Design the bottom member of a 65 kg indoor robot; everything else bolts to it. Datum: middle of the base, x across, y astern, mm, all mirrored in x. The shell round it is 357 x 537 inside, corners 26.5.

Screws:
- castors, M10: (135; -166, 195)
- side rails along both edges, M5: (162; ±135, ±215)
- rear posts, M4: (128, 254.5)
- from below, M4: arm forks (63.5, 93.5; -165, -125), each prying with 36 N m across x; stirrups (66, 168; 62, 98)
- from above, M4: straps (94.5; -100, 180), retainer (40, 243.5), sensor bracket (52, -255), (44, -165)

Passing through: wheel and brake, x 103.5 to 169, y -109 to 39, but ahead of y -75 only from x 106; arm, x 83.5 to 103.5, y -79 to 83; cables at (112, 128) and (124, 128), clipped to an edge 8 ahead.

A battery tray covers x ±80, y -151.5 to 228, so nothing may stand up more than 1 mm there. 300 a year.

One flat plate of S235, laser-cut, ties all these points together without welding, and needs no tooling at 300 a year.

The tray lies on top, so nuts have no room there. All M4 holes but the rear posts' are tapped in the plate instead, which sets its 4 mm: 5.7 turns of thread. The fork's 36 N m over a screw pitch of 30 mm pulls with 1,200 N, or 600 N on each of two screws.

The outline is 355 x 535 mm, 1 mm clear of the shell all round. The wheel's opening runs from x 104 to 172, 3 mm outside the tyre. Only 5.5 mm of plate is left beyond it, so the side rail, screwed down ahead of and behind the opening, has to bridge it. The arm's slot joins the wheel's opening, with 3 mm clear on the arm's inner side. The cable slot's front edge lies at y 120, for the clips.

Three windows of 120 x 92 mm under the battery save weight, as the tray closes them.

CAD program (FreeCAD, mm):

```python
"""Floor plate."""

import FreeCAD as App
import Part
from FreeCAD import Vector

WIDTH = 360
LENGTH = 540
CORNER = 28
SHELL_T = 1.5
REAR_GAP = 256  # between the shell's ends
FLOOR_T = 4
THIN_T = 1.5
PLATE_GAP = 1  # all round, inside the shell
FLANGE_HOLE = 14
RAIL_X = 176
RAIL_LINE = RAIL_X - FLANGE_HOLE
RAIL_FOOT_Y = (-215, -135, 135, 215)
REAR_POST_X = REAR_GAP / 2
REAR_POST_Y = LENGTH / 2 - SHELL_T
WELL_X, WELL_Y = (104, 172), (-112, 43)  # the floor's openings for wheels and brakes,
ARM_SLOT_X, ARM_SLOT_Y = (80.5, 108), (-88, 88)  # for arms and springs,
CABLE_SLOT_X, CABLE_SLOT_Y = (104, 132), (120, 146)  # and for the cables of motors and brakes
CLEAR = {2.5: 2.9, 3: 3.4, 4: 4.5, 5: 5.5, 6: 6.6, 8: 9, 10: 11}
WHEEL_X = 122
AXLE_Y = -30
CASTOR_X, CASTOR_Y = 135, (-166, 195)
BRAKE_T = 17
BRAKE_GAP = 1.5
BRAKE_BACK = -BRAKE_GAP - BRAKE_T
ARM_L = 115
ARM_W = 20
ARM_Z = BRAKE_BACK - ARM_W
SLEEVE_L = 50
ARM_MIDDLE = ARM_Z + ARM_W / 2
ARM_X = WHEEL_X + ARM_MIDDLE
PIVOT_Y = AXLE_Y - ARM_L
FORK_X = ARM_X + (ARM_W - SLEEVE_L) / 2
STIRRUP_AT = (117, 80)
STIRRUP_W = 78
STIRRUP_L = 60
LIDAR_Y = -210
BATTERY_W = 160
BATTERY_L = 376
BATTERY_Y = 40
BATTERY_PLAY = 1
PAD_FITTED = 2
BAY_END = BATTERY_L / 2 + PAD_FITTED
STRAP_Y = (-100, 180)
FOOT_HOLE = 12
BRACKET_W, BRACKET_L = 120, 66
SIDES = (1, -1)  # left, right


def grid(dx, dy, x=0, y=0):
    """The corners of a rectangle about (x, y); two points if a side is 0."""
    return sorted({(x + i * dx / 2, y + j * dy / 2) for i in SIDES for j in SIDES})


def paired(x, ys):
    return [(s * x, y) for s in SIDES for y in ys]


CASTORS = paired(CASTOR_X, CASTOR_Y)
FORK_HOLES = grid(30, 40)
FORK_SCREWS = [(s * FORK_X + x, PIVOT_Y + y) for s in SIDES for x, y in FORK_HOLES]
STIRRUP_HOLES = grid(STIRRUP_W + 2 * FOOT_HOLE, STIRRUP_L - 24)
STIRRUP_SCREWS = [(s * STIRRUP_AT[0] + x, STIRRUP_AT[1] + y) for s in SIDES for x, y in STIRRUP_HOLES]
STRAP_SPAN = BATTERY_W + 2 * BATTERY_PLAY + 2 * THIN_T
STRAP_SCREWS = paired(STRAP_SPAN / 2 + FOOT_HOLE, STRAP_Y)
RETAINER_HOLES = grid(80, 0, 0, THIN_T + FOOT_HOLE)
RETAINER_SCREWS = [(x, BATTERY_Y + BAY_END + y) for x, y in RETAINER_HOLES]
BRACKET_HOLES = paired(BRACKET_W / 2 - 8, [-BRACKET_L / 2 - FOOT_HOLE]) + paired(BRACKET_W / 2 - 16, [BRACKET_L / 2 + FOOT_HOLE])  # beside a camera that hangs on the bracket's front, and between the forks
BRACKET_SCREWS = [(x, LIDAR_Y + y) for x, y in BRACKET_HOLES]
REAR_POST_SCREWS = paired(REAR_POST_X, [REAR_POST_Y - FLANGE_HOLE])


def circles(*patterns):
    """Cylinders for holes: each pattern is a diameter and its places."""
    return [Part.makeCylinder(d / 2, FLOOR_T, Vector(x, y, 0)) for d, places in patterns for x, y in places]


def rounded_box(w, l, r, x=0, y=0):
    """A block as thick as the floor, centred on (x, y), with rounded upright edges."""
    box = Part.makeBox(w, l, FLOOR_T, Vector(x - w / 2, y - l / 2, 0))
    return box.makeFillet(r, [e for e in box.Edges if e.BoundBox.ZLength > FLOOR_T / 2])


def plate_outline():
    inset = SHELL_T + PLATE_GAP
    return rounded_box(WIDTH - 2 * inset, LENGTH - 2 * inset, CORNER - inset)


openings = []
for xs, ys in ((WELL_X, WELL_Y), (ARM_SLOT_X, ARM_SLOT_Y), (CABLE_SLOT_X, CABLE_SLOT_Y)):
    for x, y in paired(sum(xs) / 2, [sum(ys) / 2]):
        openings.append(rounded_box(xs[1] - xs[0], ys[1] - ys[0], 3, x, y))
for dy in (-110, 0, 110):  # the battery's tray closes these
    openings.append(rounded_box(BATTERY_W - 40, 92, 15, 0, BATTERY_Y + dy))
holes = circles((CLEAR[10], CASTORS), (CLEAR[5], paired(RAIL_LINE, RAIL_FOOT_Y)), (CLEAR[4], REAR_POST_SCREWS),
                (4, FORK_SCREWS + STIRRUP_SCREWS + STRAP_SCREWS + RETAINER_SCREWS + BRACKET_SCREWS))

result = plate_outline().cut(openings + holes).removeSplitter()
Part.show(result)
```
